Datum: middle of the piston's underside, at the top of its stroke.
- The piston moves 12 mm down and turns a shaft by half a turn; it must not turn itself.
- Cylinder: hard-anodised oval, 27 × 22 mm, its end 18 mm above the datum; 0.5 mm of overrun is used for trimming.
- Shaft: steel, right-hand square thread, three starts, lead 24, Ø11.8 outside, Ø8.4 root. It is threaded from 0.7 below to 15.3 above the datum.
- From below, a cup with a Ø15.85 h7 spigot enters 4 mm and closes the bore; the shaft's end reaches into it.
- An air slot in the left rear wall opens at 8.3 to 9.5 above the datum and must feed the crown.
- Air: 277 N at 6 bar, 370 N at 8 bar.
- Greased; 600 a year.

This piece is both piston and nut, so its material is chosen for the thread: phosphor bronze against steel. It is bored from both ends, the thread is cut from the crown, and the oval is milled clocked to the thread.

The nut is the top 9 mm of a 17.5 mm body. At the bottom of the stroke 6.2 mm is still engaged. That is 3 × 8.3 × 1.55 = 39 mm² of flank, or 7 MPa at 6 bar.

The metal is 21.5 wide, 0.25 clear of the wall all round. Only a guide band, in a groove 4 high, and a capped seal touch the cylinder; the band takes the thread's torque. Below the nut the bore opens to 12.4 to clear the shaft, then to a 15.8 H7 seat for the cup. The wall between seat and band groove is 1.6 mm. A notch from 8.4 up to the crown, above the seal, lets the air in.

CAD program (CadQuery, mm):

```python
"""Swivel piston. Oval, so it cannot turn; the steep thread in its crown turns the shaft. Origin: middle of its underside."""

from math import atan2, cos, degrees, radians, sin
import cadquery as cq

LEAD = 0.3          # lead-in of bores, spigots and shaft ends
RUN = 0.06          # running clearance, off the moving part
THICK_WIDTH = 2.0
CAP_DEPTH = 1.7
LOWER_H = 27.5
DECK_H = 46                         # upper housing, from the joint face to the deck
NECK_H = 8
UPPER_H = DECK_H + NECK_H
REAR_RISER = (12.3, 10.3)           # upright drillings of the swivel cylinder
OVAL_W, OVAL_FLAT, OVAL_DEPTH = 22, 5, 38
HELIX_LEAD = 24
HELIX_STARTS = 3
HELIX_PITCH = HELIX_LEAD / HELIX_STARTS
NUT_D = 12
NUT_BORE = 8.7
NUT_H = 9
PISTON_H, PISTON_OVERRUN, PISTON_GAP = 17.5, 0.5, 0.25      # overrun: for the trim; gap: only band and seal touch the wall
BAND_Z = 0.8
BAND_W = 4
BAND_T = 1.5
PISTON_SEAL_Z, PISTON_BORE = 5.6, 12.4
COLLAR_SEAT_D = 15.8
COLLAR_SEAT_H = 4
AIR_GROOVE_D, AIR_GROOVE_DEPTH, AIR_GROOVE_Z = 4, 1.2, 8.4
BEARING_W = 5
LIP_H = 1
LIP_Z = UPPER_H - BEARING_W - LIP_H
SHOULDER_H = 0.5
CAM_L = 19
SEAL_COLLAR_H = 4.2
SHAFT_SHOULDER = CAM_L + SEAL_COLLAR_H + SHOULDER_H
PISTON_Z = LOWER_H + OVAL_DEPTH - PISTON_OVERRUN - PISTON_H
LOWER_BEARING_Z = LOWER_H + LIP_Z - BEARING_W
SHAFT_Z = LOWER_BEARING_Z - SHAFT_SHOULDER


def polar(origin, length, angle):
    return origin[0] + length * cos(radians(angle)), origin[1] + length * sin(radians(angle))


def oval(width, height, z=0):
    """A block of the swivel cylinder's section, at that width, standing on z."""
    return cq.Workplane("XY", origin=(0, 0, z)).slot2D(OVAL_FLAT + width, width).extrude(height)


def cut_helix(body, inner_d, outer_d, width, z0, z1, phase):
    """Cuts the steep thread's right-hand grooves through z0 to z1, running out past both; the middle of one crosses +X at the height phase."""
    start = z0 - width
    depth = (outer_d - inner_d) / 2
    path = cq.Wire.makeHelix(HELIX_LEAD, z1 + width - start, inner_d / 2, center=cq.Vector(0, 0, start))
    cutter = (
        cq.Workplane("XZ")
        .center(inner_d / 2 + depth / 2, start)
        .rect(depth, width)
        .sweep(cq.Workplane(obj=path), isFrenet=True)
    )
    for i in range(HELIX_STARTS):
        angle = (start - phase) * 360 / HELIX_LEAD + i * 360 / HELIX_STARTS
        body = body.cut(cutter.rotate((0, 0, 0), (0, 0, 1), angle))
    return body


REAR_AIM = degrees(atan2(REAR_RISER[1], REAR_RISER[0] - OVAL_FLAT / 2))
PISTON_W = OVAL_W - 2 * PISTON_GAP
BAND_OUTSIDE = OVAL_W - RUN
BAND_FLOOR = BAND_OUTSIDE - 2 * BAND_T
PISTON_GROOVES = [(BAND_FLOOR, BAND_Z, BAND_W), (OVAL_W - 2 * CAP_DEPTH, PISTON_SEAL_Z, THICK_WIDTH)]   # floor's width, from z, height
AIR_GROOVE_AT = polar((-OVAL_FLAT / 2, 0), (PISTON_W + AIR_GROOVE_D) / 2 - AIR_GROOVE_DEPTH, 180 - REAR_AIM)
NUT_Z, NUT_PHASE = PISTON_H - NUT_H, SHAFT_Z - PISTON_Z + HELIX_PITCH / 2
COLLAR_SEAT = [(COLLAR_SEAT_D / 2 + LEAD, 0), (COLLAR_SEAT_D / 2, LEAD), (COLLAR_SEAT_D / 2, COLLAR_SEAT_H), (PISTON_BORE / 2, COLLAR_SEAT_H), (PISTON_BORE / 2, NUT_Z)]
NUT_MOUTH = [(NUT_BORE / 2 + LEAD, PISTON_H), (NUT_BORE / 2, PISTON_H - LEAD)]

piston = oval(PISTON_W, PISTON_H).faces(">Z").edges().chamfer(LEAD)

for floor, z, height in PISTON_GROOVES:
    piston = piston.cut(oval(OVAL_W + 2, height, z).cut(oval(floor, height, z)))

bore = (
    cq.Workplane("XZ")
    .polyline([(0, 0), *COLLAR_SEAT, (NUT_BORE / 2, NUT_Z), *NUT_MOUTH[::-1], (0, PISTON_H)])
    .close()
    .revolve(360, (0, 0, 0), (0, 1, 0))
)
piston = piston.cut(bore)
piston = cut_helix(piston, NUT_BORE - 1, NUT_D, HELIX_PITCH / 2, NUT_Z, PISTON_H + 1, NUT_PHASE)

air_groove = cq.Workplane("XY", origin=(*AIR_GROOVE_AT, AIR_GROOVE_Z)).circle(AIR_GROOVE_D / 2).extrude(PISTON_H)
piston = piston.cut(air_groove)

result = piston
```
